- Closes two filter slides' grooves from above, and carries their motors.
- Datum: midway between two light axes at (±23, 0); x right, y back, mm.
- Guide below: front edge y = -58, rear 108, right edge x = 46. M4 screws at (6.5, ±45), (40.5, ±45), (-40, -51), (±40.5, 101). 6 mm dowels at (40.5, ±33), the rear one a diamond pin, relieved along y.
- Light: 13 bore on the left axis; an 8 mm light guide is cemented in on the right.
- Motors on top at (-43, 75) and (3, 75): 35 square, 22 pilot, M3 threads on a 26 square. Their 20 mm pinions go in from above; slides run directly underneath.
- Slide grips, 24 wide on each axis, rise 4 above the guide and come back to y = -35.
- M6 x 0.75 sensors: (-20, 100), (26, 100).
- Detector mount on top, M3: (±23, -22), (0, 16).
- Another motor's side stands at x = -45.5, for y within ±17.5.
- 200 a year.

The lid has a flat underside for the slides and a flat top for motors and detector mount, so it is a plain 5 mm aluminium plate, cut to outline. Five millimetres give the M3 and M6 threads enough length and hold the light guide upright.

The left edge runs at x = -45, which clears the neighbouring motor by 0.5 mm. Behind y = 54 it steps out to -63, to back the left slide motor fully. Two notches, 24.8 mm wide and open to the front, end at y = -32, 3 mm behind the grips' rearmost position.

The motor bores are 22.2 mm: they centre the pilot and let the 20 mm pinion through, so motor and pinion go in as one unit. The motor screws come from below and are countersunk, since the slides pass there. Dowel holes are reamed to 6.03 mm and masked; the rest is anodised black against stray light.

CAD program (FreeCAD, mm):

```python
"""Guide lid. The light axes stand at y = -120 here, so y is 120 less than in the brief; z = 0 is the underside."""

import FreeCAD as App
import Part
from FreeCAD import Vector


def grid(x, y, dx, dy):
    return sorted({(x + i * dx / 2, y + j * dy / 2) for i in (-1, 1) for j in (-1, 1)})


PIN_SLIP = 6.03
BEAM_Y = -120
EMIT_X = -23
EXCITE_X = 23
SLIDE_XS = (EMIT_X, EXCITE_X)
HEAD_FRONT = -178
GUIDE_BACK = -12
GUIDE_TOP = 312
LID_TOP = 317
SLIDE_W = 24
SLIDE_FRONT = -95
FILTERS = (-40, -20, 0, 20, 40)
MODULE = 1
TEETH = 18
RACK_MID = 75
GRIP_L = 20
PINIONS = [(x - SLIDE_W / 2 + MODULE - MODULE * TEETH / 2, BEAM_Y + RACK_MID) for x in SLIDE_XS]
SLIDE_SENSORS = [(x + 3, -20) for x in SLIDE_XS]
STACK_BOLTS, GUIDE_BOLTS = grid(23.5, BEAM_Y, 34, 90), [(-40, -171), (-40.5, -19), (40.5, -19)]
STACK_PINS = grid(40.5, BEAM_Y, 0, 66)
PLINTH_BOLTS = [(EMIT_X, -142), (EXCITE_X, -142), (0, -104)]
FIBRE_D = 8
CLEAR = {3: 3.4, 4: 4.5, 5: 5.5, 6: 6.6, 8: 8.4}


def rods(points, d, length):
    """Cylinders that run up from each point at z = 0."""
    return [Part.makeCylinder(d / 2, length, Vector(x, y, 0)) for x, y in points]


def spread(places, points):
    """The same points on each of several places."""
    return [(px + x, py + y) for px, py in places for x, y in points]


def countersunk(points, depth):
    """Holes for ISO 10642 M3."""
    return rods(points, CLEAR[3], depth) + [Part.makeCone(3.36, 1.7, 1.66, Vector(x, y, 0)) for x, y in points]


def round_corners(plate, radius, height):
    """Fillet the upright edges of a plate that stands on z = 0."""
    return plate.makeFillet(radius, [e for e in plate.Edges if abs(e.CenterOfMass.z - height / 2) < 1e-4])


t = LID_TOP - GUIDE_TOP
corners = [(46, HEAD_FRONT), (46, GUIDE_BACK), (-63, GUIDE_BACK), (-63, -66), (-45, -66), (-45, HEAD_FRONT)]
plan = Part.Face(Part.makePolygon([Vector(x, y, 0) for x, y in corners + corners[:1]]))
lid = round_corners(plan.extrude(Vector(0, 0, t)), 5.5, t)

# room for the grips
grip_back = BEAM_Y + SLIDE_FRONT + GRIP_L + FILTERS[-1] + 3
grip_w = SLIDE_W + 0.8
for x in SLIDE_XS:
    room = Part.makeBox(grip_w, 40, t, Vector(x - grip_w / 2, grip_back - 40, 0))
    lid = lid.cut(round_corners(room, 2, t))

lid = lid.cut(rods([(EMIT_X, BEAM_Y)], 13, t) + rods([(EXCITE_X, BEAM_Y)], FIBRE_D + 0.2, t))
lid = lid.cut(rods(PINIONS, 22.2, t) + countersunk(spread(PINIONS, grid(0, 0, 26, 26)), t))
lid = lid.cut(
    rods(STACK_BOLTS + GUIDE_BOLTS, CLEAR[4], t)
    + rods(PLINTH_BOLTS, 3, t)
    + rods(SLIDE_SENSORS, 6, t)
    + rods(STACK_PINS, PIN_SLIP, t)
)

result = lid
Part.show(result)
```
